- Leads water into and round the axial impeller of a pool cleaner and on to the outlet grille: 16 m³/h at 3,000 rpm.
- Datum: the pump's axis; heights from the top of the pump's bearing boss.
- Bearing boss: 22.4 mm diameter at its top, 1° draft, free down to −12. The duct is lowered over it together with the body. Four screw heads, 5.6 mm wide on a 19 mm radius, stand round the boss and reach up to −8.8.
- Impeller: 56 mm diameter, blades from +2.5 to +21.2, hub underside at +0.5. It goes in later from above.
- Body: four bosses on a 43 mm radius, at 45° to the machine's axes, faces down at +26.5, for 3.5 mm screws from below.
- Grille skirt: bore 58.5, lower end at +28.
- The tip gap should stay near 1 mm even if the body sits slightly off.
- Loose leads nearby must not reach the blades.
- The hull's rear wall is 47.6 mm behind the axis.
- 20,000 a year, in chlorinated water.

The tip gap decides the layout. If the body alone placed the duct, every tolerance between body and pump would come out of that 1 mm. The duct therefore has its own hub, which slips over the bearing boss with 0.1 mm of radial play. The hub alone would do only half the job: plain screws clamp the flange to the body before the hub meets the boss, so a body that sits 0.5 mm off would tilt the duct and leave a gap of about 0.7 mm. The flange therefore floats 0.5 mm each way. Its screw holes are 6 mm wide, in lugs out to a 49 mm radius, and the 3.5 mm screws have a shoulder 5 mm wide and 3.2 mm long under an 8 mm head. They are made to order, in stainless steel 316. Body and float can be off the same way by 1 mm in all; the hub's mouth is 25 mm wide, so it still finds the boss, and the tip gap stays at about 0.9 mm. The shoulder's spare 0.2 mm lets the duct hang that much lower, which leaves 0.5 mm under the grille's skirt and 0.5 mm over the screw heads round the boss.

Ten struts, 1.6 to 2 mm thick, join the hub to the bell mouth. They lie below the blades, but for their outer ends, which rise inside the bell to the throat and pass the blade tips at 1 mm. They also keep stray leads out. The bore is 58 mm at the throat and opens to 58.5 mm at the top, to match the grille, so above the bell the gap runs from 1 to about 1.2 mm. The lowest 7 mm of the blades turn inside the bell, where it widens. A rounded bell, 74 mm across at its lip, turns the water in without a sharp edge.

A 3 mm flange of 46.6 mm radius meets the four bosses with its lugs. It clears the rear wall by 1 mm, and by 0.5 mm at the end of its float. The piece is moulded in ASA. Bell and flange leave a waist between them that a straight pull cannot form, so two slides make it, and the cores meet at the throat.

The part in build123d (millimetres):

```python
"""Duct. Its hub slips over the pump's bearing boss, to hold the gap round the blades. Origin: on the pump's axis, at the pool's floor, 171.5 below the top of the bearing boss."""

import math
from build123d import *

DRAFT = 1
WALL = 3
DUCT_SHOULDER, DUCT_FLOAT = 5, 0.5  # width of the screws' shoulder, and how far the flange floats on it each way
DUCT_HOLE = DUCT_SHOULDER + 2 * DUCT_FLOAT


def polar(r, angle, about=(0, 0)):
    return (about[0] + r * math.cos(math.radians(angle)), about[1] + r * math.sin(math.radians(angle)))


OUTLET_Y = 69
OUTLET_D = 58
DUCT_Z, DUCT_SCREWS = 198, [polar(43, 45 + 90 * k, (0, OUTLET_Y)) for k in range(4)]
OUTLET_COLLAR_Z = 201.5
STRUTS, STRUT_Z = 10, (163.4, 171)  # they centre the pump in its duct, and screen the inlet
BEARING = (8, 16, 5)
SEAT_BOSS_D = BEARING[1] + 6.4


def shrunk(points, d):
    """A polygon of corners (x, y[, radius]) with every side moved in by d."""
    turn = math.copysign(1, sum(a[0] * b[1] - b[0] * a[1] for a, b in zip(points, [*points[1:], points[0]])))
    out = []
    for k, p in enumerate(points):
        here = Vector(*p[:2])
        u, v = (here - Vector(*points[k - 1][:2])).normalized(), (Vector(*points[(k + 1) % len(points)][:2]) - here).normalized()
        q = here + Vector(-u.Y - v.Y, u.X + v.X) * (turn * d / (1 + u.dot(v)))
        radius = max(p[2] - d * turn * math.copysign(1, u.cross(v).Z), 0.3) if len(p) > 2 else None
        out.append((q.X, q.Y, radius) if radius else (q.X, q.Y))
    return out


def contour(points, z=0):
    """The closed outline through corners (x, y[, radius])."""
    corners = []
    for k, p in enumerate(points):
        here = Vector(p[0], p[1], z)
        u, v = ((Vector(q[0], q[1], z) - here).normalized() for q in (points[k - 1], points[(k + 1) % len(points)]))
        half = math.acos(max(u.dot(v), -1)) / 2
        corners.append([here + u * (p[2] / math.tan(half)), here + (u + v).normalized() * (p[2] / math.sin(half) - p[2]), here + v * (p[2] / math.tan(half))] if len(p) > 2 else [here])
    edges = []
    for this, following in zip(corners, [*corners[1:], corners[0]]):
        edges += [Edge.make_three_point_arc(*this)] if len(this) > 1 else []
        edges += [Edge.make_line(this[-1], following[0])] if (this[-1] - following[0]).length > 1e-6 else []
    return Wire(edges)


def oblong(x0, x1, y0, y1, radius=None):
    return [(x, y, radius) if radius else (x, y) for x, y in ((x0, y0), (x1, y0), (x1, y1), (x0, y1))]


def centred(width, depth, radius=None, at=(0, 0)):
    return oblong(at[0] - width / 2, at[0] + width / 2, at[1] - depth / 2, at[1] + depth / 2, radius)


def lean(height, draft=DRAFT):
    return abs(height) * math.tan(math.radians(draft))


def drafted(points, z0, z1, draft=DRAFT, plane=Plane.XY):
    """The outline at z0, extruded to z1 and narrowing by the draft."""
    if not draft:
        return Solid.extrude(plane * Face(contour(points, z0)), plane.z_dir * (z1 - z0))
    return Solid.make_loft([plane * contour(points, z0), plane * contour(shrunk(points, lean(z1 - z0, draft)), z1)], ruled=True)


def turned(profile):
    """A profile of (radius, z[, corner radius]) revolved about Z."""
    return Solid.revolve(Plane.XZ * Face(contour(profile)), 360, Axis.Z)


def rod(d, z0, z1, draft=0):
    """A round of diameter d at its tip z1, growing toward z0 by the draft."""
    return turned([(0, z0), (d / 2 + lean(z1 - z0, draft), z0), (d / 2, z1), (0, z1)])


r, top, (low, high), hub = OUTLET_D / 2, OUTLET_COLLAR_Z - 2.3, STRUT_Z, SEAT_BOSS_D / 2 + 0.1
with BuildPart() as duct:
    add(turned([(r + 0.25, top), (r, 177, 8), (r + 8, 170), (r + 9.5, 171.7), (r + 2.55, 178, 6), (r + 2.55, DUCT_Z), (r + 2.4, top)]))
    add(turned([(hub + 1.2, low), (hub + 2.5, low), (hub + 2.6, high), (hub, high), (hub + 0.1, low + 1.6)]))
    strut = [(hub + 1.8, low), (r + 8.2, low), (r + 8.4, 171.2), (r + 1.5, 177.5), (r + 1.5, 181), (r + 0.1, 181), (r - 0.05, high), (hub + 1.8, high)]
    with PolarLocations(0, STRUTS):
        add(drafted(strut, -2, 2, 0, Plane.XZ) & drafted(centred(100, 2), 182, low - 1, 0.6))
    add(turned([(r + 1, DUCT_Z - WALL), (r + 17.6, DUCT_Z - WALL), (r + 17.6, DUCT_Z), (r + 1, DUCT_Z)]))
    with Locations([(x, y - OUTLET_Y) for x, y in DUCT_SCREWS]):
        add(rod(DUCT_HOLE + 2 * WALL, DUCT_Z - WALL, DUCT_Z))  # a lug round each hole
        add(rod(DUCT_HOLE, 190, 200), mode=Mode.SUBTRACT)

result = duct.part
```
